- Half of a roller that holds up the top run of a rubber track. Two discs share one axle, one at each end.
- Track: its smooth inner face runs 50 mm above the axle's centre. From the track's middle, guide lugs reach out to 42 mm and the belt's edge is at 75 mm.
- Axle: 15 mm end that stands 15.5 mm beyond a 20 mm shim ring, whose face is 52 mm from the middle. An M8 screw with a 24 mm washer enters the axle's end, and the disc must be clamped between washer and shim.
- Load: 500 N inward on the rim, from anywhere round it.
- Mud and small stones get in; they should fall out again.
- 200 a year.

The belt's position fixes the diameter at 100 mm. The axle fixes the thickness: at 16 mm the disc stands 0.5 mm proud of the axle's end, so the washer clamps the disc and not the axle.

I turn it from a sawn 6061-T6 disc, because a casting pattern is not worth having for 200 a year. The 15 mm bore and the rim come from the lathe and run true together. The windows are then milled from both faces.

- Five forked spokes carry the rim, and the openings go right through, so mud can drop out.
- Each main window has a recess 5 mm deep on both faces round a smaller opening. That leaves a 6 mm web as a ledge, which stiffens the thin rim.
- The rim is 16 mm wide. It is about 3 mm thick at its thinnest, either side of the ledge, and 3.8 mm at the forks, which have no ledge.

The faces and rim are anodised, and the windows are painted dark.

The model, in CadQuery:

```python
"""Roller disc. The axle runs along z, and z = 0 is the middle of the disc's thickness, 60 mm from the track's middle."""

import cadquery as cq

EDGE = 0.5  # lead-in chamfer

IDLER_D = 145
ROLLER_D = 100
BEARINGS = {6001: (12, 28, 8, 17.1), 6002: (15, 32, 9, 20.4), 6005: (25, 47, 12, 32)}
DISC = 16
DISC_STEP = 5
DISC_LEDGE = 3
DISC_CORNER = 2.2
SPOKES = 5
WINDOW = [(19, -6), (44, -25), (65, -17.5), (69, 0), (65, 17.5), (44, 25), (19, 6)]  # this and FORK_WINDOW are drawn for a disc of IDLER_D, and scaled to this one
FORK_WINDOW = [(53, 0), (66.5, -17), (66.5, 17)]


def disc_windows(d):
    """One window's recess, its opening, and the opening in a spoke's fork."""
    size = d / IDLER_D
    window, fork_window = ([(x * size, y * size) for x, y in points] for points in (WINDOW, FORK_WINDOW))
    recess = (
        cq.Workplane("XY", origin=(0, 0, DISC / 2 - DISC_STEP))
        .polyline(window).close()
        .extrude(DISC_STEP)
        .edges("|Z and (not >X)").fillet(DISC_CORNER)
        .edges(">X").fillet(40 * size)
    )
    opening = (
        cq.Workplane("XY", origin=(0, 0, -DISC))
        .polyline(window).close()
        .offset2D(-DISC_LEDGE * size, "intersection")
        .extrude(2 * DISC)
        .edges("|Z").fillet(DISC_CORNER)
    )
    fork = (
        cq.Workplane("XY", origin=(0, 0, -DISC))
        .polyline(fork_window).close()
        .extrude(2 * DISC)
        .edges("|Z").fillet(DISC_CORNER)
        .rotate((0, 0, 0), (0, 0, 1), 180 / SPOKES)
    )
    return recess, opening, fork


d = ROLLER_D

recess, opening, fork = disc_windows(d)
part = (
    cq.Workplane("XY", origin=(0, 0, -DISC / 2))
    .circle(d / 2)
    .circle(BEARINGS[6002][0] / 2)
    .extrude(DISC)
    .edges("%CIRCLE").chamfer(EDGE)
)
for k in range(SPOKES):
    for tool in (opening, fork, recess, recess.mirror("XY")):
        part = part.cut(tool.rotate((0, 0, 0), (0, 0, 1), k * 360 / SPOKES))

result = part
```
